Forty of these tyres a year guide the open aluminium rings of a therapy robot, four to a machine. Each rolls inside a ring 20 mm thick, on its 90 mm inner radius, and turns on two bearings of 12 x 24 x 6 mm. Measured from the ring's outer face, the bearings have the space from 1.9 mm, where a screw head ends the journal, to 18 mm, where the journal has its shoulder. A second roller stands beside it, 33.3 mm from centre to centre. The worst side load on the arm supports wedges the ring and puts about 520 N on one roller. Movement is slow, at 40 degrees of ring a second, in a dry room, and should be quiet. Other rollers hold the ring along its axis.

I turn the tyre from acetal, which runs quietly and without grease on aluminium. The neighbour at 33.3 mm sets the diameter: 32 mm leaves 1.3 mm between the two.

The tread is as long as the ring is thick, 20 mm, less a 1 mm chamfer at the front edge. At 520 N that is 27 N per millimetre, and the contact pressure against the hollow ring comes to about 38 MPa, which acetal bears for short loads.

A bearing goes in from each end against a 4 mm rib, which fills the space between them and holds the tyre both ways. Bearings and rib take 16 mm of the journal's 16.1 mm, so that the screw head can't squeeze the inner rings. The seats are 23.92 mm, a light press on 24 mm bearings, and leave 4 mm of wall under the tread. The rib's bore is 21 mm, so that it touches the outer rings alone. There is no flange, since others hold the ring sideways.

CAD program (CadQuery, mm):

```python
"""Plain roller."""

import cadquery as cq

LEAD_IN = 0.5
B6901 = (12, 24, 6, 15.8)
RING_T = 20
ROLLER_RECESS = 2
INNER_ROLLER_D = 32
ROLLER_RIB_D = 21
ROLLER_RIB_W = 4
ROLLER_GRIP = 0.08


def turned(profile):
    """The half section (radius, z) of a round piece."""
    return cq.Workplane("XZ").polyline(profile).close()


ROLLER_RIB = ROLLER_RECESS + B6901[2], ROLLER_RECESS + B6901[2] + ROLLER_RIB_W


def roller_profile():
    """A bearing goes in from each end, and the rib between them holds the tyre both ways."""
    r, seat_r, c = INNER_ROLLER_D / 2, (B6901[1] - ROLLER_GRIP) / 2, LEAD_IN
    near_side, far_side = ROLLER_RIB
    outside = [(seat_r + c, 0), (r - 2 * c, 0), (r, 2 * c), (r, RING_T)]
    inside = [
        (seat_r + c, RING_T),
        (seat_r, RING_T - c),
        (seat_r, far_side),
        (ROLLER_RIB_D / 2, far_side),
        (ROLLER_RIB_D / 2, near_side),
        (seat_r, near_side),
        (seat_r, c),
    ]
    return outside + inside


roller = turned(roller_profile()).revolve(360, (0, 0, 0), (0, 1, 0))

result = roller
```
